At each end of a mini drill press's base, a cross piece ties the two long skirts together and supports the end of the table. The long skirts are 3 mm thick, with inner faces 93 mm apart; each has a slot 8 mm high and 3 mm wide centred 8.5 mm above the bench. The table's underside lies 17 mm above the bench and has one slot, 12 mm long and 3 mm wide, over the middle of this piece. Pupils assemble the base by hand without glue, and it must stand steady on an uneven bench. Make 10,000 a year.

No glue means that the joints must grip by themselves. I laser-cut the piece from 3 mm plywood, 93 mm long between its shoulders and 17 mm high. The shoulders set the distance between the long skirts.

Each end has a tab 8.2 mm wide for an 8 mm slot, and the top has one 12.2 mm wide for the table's 12 mm slot. A tab stands 3 mm proud, so it finishes flush with the far face of a long skirt. Its corners are chamfered 0.3 mm to find the slot, and slits make a springy 2.2 mm finger of each end, so a pupil's hands can press it home.

The lower edge is relieved 4.5 mm over 72 mm. Only 10.5 mm at each end touches the bench, close to the corners of the base, where support steadies it most.

The model, in build123d:

```python
"""End skirt."""

from build123d import *

PLY = 3  # sanded laser ply; each batch is measured, and the slots are cut to its thickness
TAB_S = 8
TAB_L = 12
TAB_GRIP = 0.2  # a tab is so much longer than its slot
TAB_LEAD = 0.3
FINGER = 2.2  # width of the spring finger at each end of a tab
SLIT, SLIT_ROOT, SLIT_FOOT = 0.2, 2, 2.5
TABLE_TOP = 20
SKIRT_H = TABLE_TOP - PLY
SKIRT_Y = 48  # middle of the long skirts
FOOT, ARCH_H, ARCH_R = 10.5, 4.5, 4
BOTH = (-1, 1)


def tab(width):
    """A tab that stands on y = 0, with a lead-in at both corners."""
    with BuildSketch() as sketch:
        Rectangle(width + TAB_GRIP, PLY, align=(Align.CENTER, Align.MIN))
        chamfer(sketch.vertices().group_by(Axis.Y)[-1], TAB_LEAD)
    return sketch.sketch


def slits(width):
    """Two L-shaped cuts that make spring fingers of a tab's ends."""
    with BuildSketch() as sketch:
        with Locations((width / 2 - FINGER - SLIT / 2, -SLIT_ROOT - SLIT / 2)):
            Rectangle(SLIT, SLIT_ROOT + PLY + SLIT, align=Align.MIN)
            Rectangle(SLIT_FOOT, SLIT, align=Align.MIN)
        mirror(about=Plane.YZ)
    return sketch.sketch


length = 2 * SKIRT_Y - PLY
with BuildPart() as skirt:
    with BuildSketch():
        Rectangle(length, SKIRT_H, align=(Align.CENTER, Align.MIN))
        RectangleRounded(length - 2 * FOOT, 2 * ARCH_H, ARCH_R, mode=Mode.SUBTRACT)
        with Locations((0, SKIRT_H)):
            add(tab(TAB_L))
            add(slits(TAB_L), mode=Mode.SUBTRACT)
        with Locations(*[Location((s * length / 2, SKIRT_H / 2), -90 * s) for s in BOTH]):
            add(tab(TAB_S))
            add(slits(TAB_S), mode=Mode.SUBTRACT)
    extrude(amount=PLY)

result = skirt.part
```
